- A suction tube that hangs from a rubber sleeve, so that a funnel can push its fruit sideways.
- Needed: 18 per machine, 360 a year.
- Datum: the sleeve's centre, which is also the pivot.
- Sleeve: silicone hose, 17 mm bore, 24 outside, 46 long. A fixed nipple fills its upper half, down to 1 mm above the datum.
- Suction cup: its neck stretches over an 18 mm spigot, 18 mm long, and its upper edge must sit 228 mm below the datum.
- Motion: leans up to 4 degrees any way, and springs back by the sleeve alone.
- Air passage: 11 mm, as in the nipple, at 17 kPa below atmosphere.
- Sideways acceleration: up to 6.6 m/s² as the head turns.
- Touches food; juice and washing.

Only a rubber sleeve holds this tube upright, so every gram swings. Acetal has about half the density of aluminium, shrugs off juice, and turns cleanly from tube. A mould would not pay at 360 a year.

The upper end is a hose tail that starts 1 mm below the pivot. That leaves 2 mm to the nipple; a 4 degree lean closes about 0.6 of it, so the two never touch. An 18 mm barb stretches the 17 mm sleeve, and a 17.5 mm shank fills the rest. The sleeve's lower edge stops on a shoulder 23 mm down.

From there the body is 22 mm across with an 11 mm bore. It ends 228 mm below the pivot in a second shoulder, which sets the cup's height. The cup's spigot is 18 mm across and 18 long, eased to 17 at its tip. The body is plain from shoulder to shoulder. No need calls for rings turned in it, and their square corners, even 0.5 mm deep, would hold juice above the fruit.

The model, in CadQuery:

```python
"""Swing stem. The origin is the middle of the sleeve, about which it swings."""

import math
import cadquery as cq

STEM_D = 18
STEM_BORE = 11
STEM_L = 253
SWING_D, SLEEVE_D, SLEEVE_WALL, SLEEVE_L, NIPPLE_L, SWING_PIVOT = 22, 24, 3.5, 46, 24, 25
CUP_NECK = 18


def turned(*profile):
    """A body of revolution about z from (diameter, z) pairs."""
    return (
        cq.Workplane("XZ")
        .polyline([(d / 2, z) for d, z in profile])
        .close()
        .revolve(360, (0, 0, 0), (0, 1, 0))
    )


def barb(tip, root):
    """The outside of a hose tail for the sleeve, from its tip."""
    bore, way = SLEEVE_D - 2 * SLEEVE_WALL, math.copysign(1, root - tip)
    return [(bore - 0.5, tip), (STEM_D, tip + 2 * way), (STEM_D, tip + 3 * way), (bore + 0.5, tip + 4.5 * way), (bore + 0.5, root)]


SWING_TOP, SWING_SHOULDER, SWING_FOOT = NIPPLE_L - SWING_PIVOT, -SLEEVE_L / 2, SWING_PIVOT - STEM_L
SWING_PROFILE = [
    *barb(SWING_TOP, SWING_SHOULDER), (SWING_D, SWING_SHOULDER),
    (SWING_D, SWING_FOOT), (STEM_D, SWING_FOOT), (STEM_D, SWING_FOOT - CUP_NECK + 1), (STEM_D - 1, SWING_FOOT - CUP_NECK),
]

result = turned((STEM_BORE, SWING_TOP), *SWING_PROFILE, (STEM_BORE, SWING_FOOT - CUP_NECK))
```
